- Joins three arms to the lifting sleeve of a wafer pre-aligner, and lets the wafer plane be levelled from above.
- Datum: the carrier's axis; z = 0 is the sleeve's ring face, 68 to 81 in diameter. Round that face stands a rim, 81 inside, 83 outside and 1 high. The ring has M2.5 threads at radius 38, at 64, 184 and 304 degrees.
- Arms at 0, 120 and 240 degrees: 15.92 wide, 2.8 thick, inner ends at radius 22.5 with corners rounded to 3.5, undersides at z = 3.55. Each has a 2.5 dowel hole at radius 30.3 and M2 threads at 25.3 and 35.3.
- A spinning neck of 38.5 passes through the middle. The cover's opening is 85. Keep gaps near 1 mm, so that no dust rises.
- A rotor disc, 83 in diameter, lies at z = 17.05, and the hub rises 10. Three holes of 4 through the disc, at radius 38, let a key down to the hub when the rotor is turned to suit.
- Worst load: 20 N down on an arm at radius 152.8.
- Yearly need: 150.

Everything here is round except the arm pockets, so the hub is turned from aluminium and then milled and drilled. It is anodised, since it faces the wafer.

Rising 10 under a disc at 17.05 leaves 7.05 for the thickness; 6.35 keeps 0.7 clear. The bore of 40.5 and the outside of 83 give the 1 mm gaps to neck and cover.

Below, a step of 80.96 centres the hub in the sleeve's rim. It is 1.2 high over a rim of 1, so the hub never sits on the rim and can be tilted.

Each arm lies in a pocket 16 wide and 2.8 deep, flush with the top. A pressed dowel places it, and two countersunk M2 come from below, so no heads stand on the arm. The floor left is 3.55.

For levelling, three sunk M2.5 screws pull and three M3 set screws push, also at radius 38 and 9.5 degrees further on. Both kinds are reached from above, through the holes in the rotor disc.

The model, in CadQuery:

```python
"""Lift hub."""

import cadquery as cq

PLATE = 6.35
FIT = 0.04  # comes off the step that centres the hub
PRESS = 0.02  # comes off the holes that grip a dowel
EDGE = 0.4
CLEAR = {2: 2.4, 2.5: 2.9, 3: 3.4, 4: 4.5}
COUNTERBORE = {2: 4.5, 2.5: 5, 3: 6, 4: 8}
SUNK_HEAD = 2.24
HUB_D = 83
LIFT_BORE = 40.5
LEVEL_R, PULL_TURN, PUSH_TURN = 38, 64, 73.5  # levelling screws, degrees from an arm
ARM_T = 2.8
ARM_W = 16
ARM_ROOT = 22.5
ARM_ROOT_R = 3.5
ARM_SEAT, ARM_SCREW_R, ARM_DOWEL_R, DOWEL_D = ARM_ROOT - 0.1, (25.3, 35.3), 30.3, 2.5
LIP_D, LIP_H = 81, 1


def turned(*steps):
    """A round piece, from the (diameter, z) pairs of its half section."""
    return (
        cq.Workplane("XZ")
        .polyline([(d / 2, z) for d, z in steps])
        .close()
        .revolve(360, (0, 0, 0), (0, 1, 0))
    )


def arm_seats(part):
    """Three pockets in a hub, each with a dowel between two screws from below."""
    pockets = (
        cq.Sketch()
        .parray(ARM_SEAT + HUB_D / 4, 0, 360, 3)
        .rect(HUB_D / 2, ARM_W)
        .reset()
        .vertices()
        .fillet(ARM_ROOT_R)
    )
    part = part.cut(
        cq.Workplane("XY", origin=(0, 0, PLATE)).placeSketch(pockets).extrude(-ARM_T)
    )
    part = (
        part.faces(">Z").workplane(origin=(0, 0, 0))
        .polarArray(ARM_DOWEL_R, 0, 360, 3)
        .hole(DOWEL_D - PRESS)
    )
    for r in ARM_SCREW_R:
        part = (
            part.faces("<Z").workplane(origin=(0, 0, 0))
            .polarArray(r, 0, 360, 3)
            .cskHole(CLEAR[2], SUNK_HEAD * 2, 90)
        )
    return part


part = turned(
    (LIFT_BORE, 0),
    (LIP_D - FIT, 0),
    (LIP_D - FIT, LIP_H + 0.2),
    (HUB_D, LIP_H + 0.2),
    (HUB_D, PLATE),
    (LIFT_BORE, PLATE),
)
part = part.faces(">Z").edges().chamfer(EDGE)
part = part.faces("<Z").edges(cq.selectors.RadiusNthSelector(0)).chamfer(EDGE)
part = arm_seats(part)
part = (
    part.faces(">Z").workplane(origin=(0, 0, 0))
    .polarArray(LEVEL_R, PULL_TURN, 360, 3)
    .cboreHole(CLEAR[2.5], COUNTERBORE[2.5], 3.2)
)
part = (
    part.faces(">Z").workplane(origin=(0, 0, 0))
    .polarArray(LEVEL_R, PUSH_TURN, 360, 3)
    .hole(3)  # M3
)

result = part
```
